- Upper half of a sprung knee hinge in a leg brace: it joins the thigh shell to a fork on the calf, and works the spring that helps the leg to straighten.
- Datum: the pin's centre, leg straight. The pin is 4 mm, fixed in the fork.
- Fork: a slot 8.4 mm wide. Its front wall, 5 mm ahead, reaches 9.5 mm up. A ledge starts 5.8 mm behind and 11.4 mm below, and slopes down backward at 30°.
- Plunger: its hard, flat top lies 3.2 mm below, with a middle ridge up to 2.3 mm wide and 0.8 mm high, which starts 2.5 mm behind the pin. It pushes up with 89 N, plus 37 N per mm pressed down, and can go down 7.6 mm. It slides 3° off the upright on the outer hinge, and 15° on the inner, where its top is 8 mm wide. There the ridge is 0.9 mm wide and 0.3 mm high, and crosses from 0.9 mm on one side of the pin's middle to 0.9 mm on the other as the knee bends.
- Wanted: about 1 N m at 90° of bend; stops at 0° and 125°.
- Thigh: a 6.03 mm bore from 34 to 64 mm up, crossed by a 2.5 mm pin at 56 mm.
- Bellows: silicone, 1.2 mm thick. It grips the fork and, just below the thigh's bore, the stem, and folds between them at full bend.
- Each step puts about 6 N m, fore and aft, into the part, and up to 302 N down it.
- Greased. 4,000 a year.

The push comes from a cam. Two arcs, R5.2 and then R8.4 from 40° of bend, lower the plunger 4.1 mm at 90°. The lever there is 4.45 mm, so (89 + 4.1 × 37) N gives 1.1 N m. At 125° the lift is 6.9 mm, or 7.1 mm along the inner plunger's slide, within the plunger's 7.6 mm.

The cam is split into two lobes with a 2.6 mm groove for the ridge. On the inner hinge the ridge's foot comes 1.4 mm off the middle at full bend, where the lobes' 0.5 mm rounds clear it by 0.1 mm. On the outer hinge each lobe bears on about 1.6 mm of width, and contact reaches some 690 MPa at full bend when both bear evenly. On the inner hinge the plunger's top has by then moved 1.8 mm sideways, and one lobe keeps only 0.3 mm of it: 365 N on 1.9 mm in all gives some 900 MPa. So the steel is stainless 420, hardened to 50 HRC.

A nose meets the fork's front wall when the leg is straight, and a heel is shaped to land flat on the ledge at 125°.

The 6 mm stem ends 0.5 mm short of its bore's floor, so the cross pin always goes in. A shallow flat lies below the bore. There the 6 N m gives about 335 MPa.

Lobes, nose, heel and stem in one piece suit investment casting; only hub and stem are ground. The pin's hole is 4.04 mm, to turn freely.

The part in CadQuery (millimetres):

```python
"""Condyle."""

import math

import cadquery as cq

KNEE_BEND = 125
LEAD = 0.5  # chamfer where a piece is led in
SOCKET_Z = 34
INSERT_DEPTH = 30
STEM_PIN_Z, STEM_PIN = 56, (2.5, 12, 0.5)  # ISO 8752: diameter, length, wall
PIN_RUN = 4.04
END_PLAY = 0.5  # the stems stop short of their seats, so that the cross pins go in
STEM_D, STEM_TOP = 6, SOCKET_Z + INSERT_DEPTH - END_PLAY
STEM_FLAT = (16.5, 32, 0.7)  # from, to, depth
LOBE_SIDES, LOBE_ROUND, GROOVE_DEPTH = (1.3, 3.9), 0.5, 2
CAM_START, CAM_R, CAM_BREAK = (1, 2), (5.2, 8.4), 40  # y and z of the first centre; both radii
CAM_OVERRUN, CAM_TOP_R = 3, 3  # degrees past full bend; the round to its flat top
HUB_D, HUB_W = 6, 8.25
LUG_W, NOSE_Z, HEEL_SPAN = 4.4, (4.5, 8.5), (0.1, 2.4)  # the nose stops the straight leg, and the heel lands on the ramp at full bend
SLOT_END = 11.4
SLOT_FLOOR = 5
FORK_FLAT, RAMP = 5.8, 30  # the cheeks are cut back to here, and the ledge under them slopes so many degrees


def polar(r, degrees):
    a = math.radians(degrees)
    return cq.Vector(r * math.cos(a), r * math.sin(a))


def shank(d, z0, z1):
    return cq.Workplane("XY", origin=(0, 0, min(z0, z1))).circle(d / 2).extrude(abs(z1 - z0))


CAM_CENTRES = cq.Vector(*CAM_START), cq.Vector(*CAM_START) + polar(CAM_R[0] - CAM_R[1], CAM_BREAK - 90)


def cam_outline(x=0.0):
    first, second = CAM_CENTRES
    turn, end = CAM_BREAK - 90, KNEE_BEND + CAM_OVERRUN - 90
    start = first + polar(CAM_R[0], 160)
    shoulder = second + polar(CAM_R[1] - CAM_TOP_R, end)
    return (
        cq.Workplane("YZ", origin=(x, 0, 0))
        .moveTo(start.x, start.y)
        .threePointArc(first + polar(CAM_R[0], (160 + turn + 360) / 2), first + polar(CAM_R[0], turn))
        .threePointArc(second + polar(CAM_R[1], (turn + end) / 2), second + polar(CAM_R[1], end))
        .threePointArc(shoulder + polar(CAM_TOP_R, (end + 90) / 2), shoulder + polar(CAM_TOP_R, 90))
        .hLineTo(0)
        .spline([start], tangents=[(-1, 0), polar(1, 160 + 90)], includeCurrent=True)
        .close()
    )


def condyle_body(stock=0.0):
    """The hinge's upper member; stock is left on the faces that are ground. At full bend its heel keeps the stem 2.8 mm off the fork, as room for the folded bellows."""
    start, end, depth = STEM_FLAT
    inside, outside = LOBE_SIDES
    corner = polar(FORK_FLAT, KNEE_BEND) + polar(SLOT_END, KNEE_BEND - 90)
    heel = [corner + polar(along, KNEE_BEND - RAMP) for along in HEEL_SPAN]

    lobes = (
        cam_outline(inside)
        .extrude(outside - inside)
        .faces("|X")
        .edges()
        .fillet(LOBE_ROUND)
        .mirror("YZ", union=True)
    )
    core = cam_outline().offset2D(-GROOVE_DEPTH).extrude(inside, both=True)
    heel_lug = (
        cq.Workplane("YZ")
        .polyline([(0, heel[0].y - heel[0].x), heel[0].toTuple()[:2], heel[1].toTuple()[:2], (0, heel[1].y)])
        .close()
        .extrude(LUG_W / 2, both=True)
    )
    nose = (
        cq.Workplane("YZ")
        .moveTo(-SLOT_FLOOR / 2, sum(NOSE_Z) / 2)
        .rect(SLOT_FLOOR, NOSE_Z[1] - NOSE_Z[0])
        .extrude(LUG_W / 2, both=True)
    )
    hub = cq.Workplane("YZ").circle(HUB_D / 2).extrude(HUB_W / 2 + stock, both=True)
    flat = (
        cq.Workplane("YZ")
        .moveTo(STEM_D / 2 - depth + 5, (start + end) / 2)
        .slot2D(end - start + 5, 10, 90)
        .extrude(STEM_D, both=True)
    )
    return (
        lobes.union(core)
        .union(heel_lug)
        .union(nose)
        .union(hub)
        .union(shank(STEM_D, 1, STEM_TOP))
        .union(shank(STEM_D + 2 * stock, end + 1 if stock == 0 else start + 1, STEM_TOP))
        .faces(">Z")
        .edges()
        .chamfer(LEAD + stock)
        .cut(flat)
    )


cross_holes = (
    cq.Workplane("YZ")
    .circle(PIN_RUN / 2)
    .moveTo(0, STEM_PIN_Z)
    .circle(STEM_PIN[0] / 2)
    .extrude(HUB_W, both=True)
)

result = condyle_body().cut(cross_holes)
```
